An idler at each end of the manipulator's boom turns a toothed belt, and this axle carries it without turning itself. Two a unit, 120 a year.

Work from the axle's middle. The idler runs on two 6004 bearings (20 mm bore, 12 wide), whose outer faces are 23 mm from the middle. A 1 mm shim ring follows on each side. Then come the boom's two cheeks, with inner faces 24 mm from the middle. Each has a blind slot 17 mm wide and 17 deep, along which the axle moves 10 mm to tension the belt. An M6 screw runs along the boom at each side, 33 mm from the middle, and draws the axle outward.

Belt tension loads the axle with 1.4 kN; hitting an end stop raises that to about 4 kN for a moment.

The bearings fix the 20 mm seats, so I check those first. Half of 4 kN acts 16 mm from the middle of its bearing: 32 N m over 785 mm³ is 41 MPa, easy for C45.

A 25 mm collar, 22 mm wide, stands between the bearings. Each is pressed on against it, which sets the 46 mm over their faces without a spacer. The seats are ground 0.01 mm over size for a light press fit.

The ends step down to just under 17 mm and slide in the cheeks' slots. The axle is 81 mm long in 82 mm of room, so it can't jam between the slots' floors.

Each end has an M6 thread straight across it. The draw screws pull there directly, and they also keep the axle from turning. Turning from bar in a collet suits a part this short.

CAD program (CadQuery, mm):

```python
"""Boom axle."""

import cadquery as cq

LEAD_IN = 0.5
BEARING_BORE = 20
BEARING_W = 12
FIT = 0.03
BOOM_BELT_W = 40
IDLER_FLANGE_T = 2
IDLER_PLAY = 1
AXLE_COLLAR = 25
AXLE_END = 17
AXLE_TIGHT = 0.01


def idler_width(belt_w):
    return belt_w + 2 * (IDLER_PLAY + IDLER_FLANGE_T)


NOSE_IN = idler_width(BOOM_BELT_W) / 2 + IDLER_PLAY
AXLE_SLOT_DEEP = 17
DRAW_Y = 33
BOOM_AXLE_L = 2 * (NOSE_IN + AXLE_SLOT_DEEP) - 1


def axle_profile(belt_w, length):
    """From one end to the collar between the bearings."""
    end, face, journal, pin = length / 2, idler_width(belt_w) / 2, BEARING_BORE + AXLE_TIGHT, AXLE_END - FIT
    return [(pin - 2 * LEAD_IN, end), (pin, end - LEAD_IN), (pin, face + IDLER_PLAY), (journal - 2 * LEAD_IN, face + IDLER_PLAY),
            (journal, face + IDLER_PLAY - LEAD_IN), (journal, face - BEARING_W), (AXLE_COLLAR, face - BEARING_W)]


half = [(0, BOOM_AXLE_L / 2), *axle_profile(BOOM_BELT_W, BOOM_AXLE_L)]
profile = half + [(d, -z) for d, z in half[::-1]]

axle = (
    cq.Workplane("XZ")
    .polyline([(d / 2, z) for d, z in profile])
    .close()
    .revolve(360, (0, 0), (0, 1))
)

holes = (
    cq.Workplane("YZ")
    .pushPoints([(0, -DRAW_Y), (0, DRAW_Y)])
    .circle(6 / 2)
    .extrude(AXLE_END / 2, both=True)
)

result = axle.cut(holes)
```
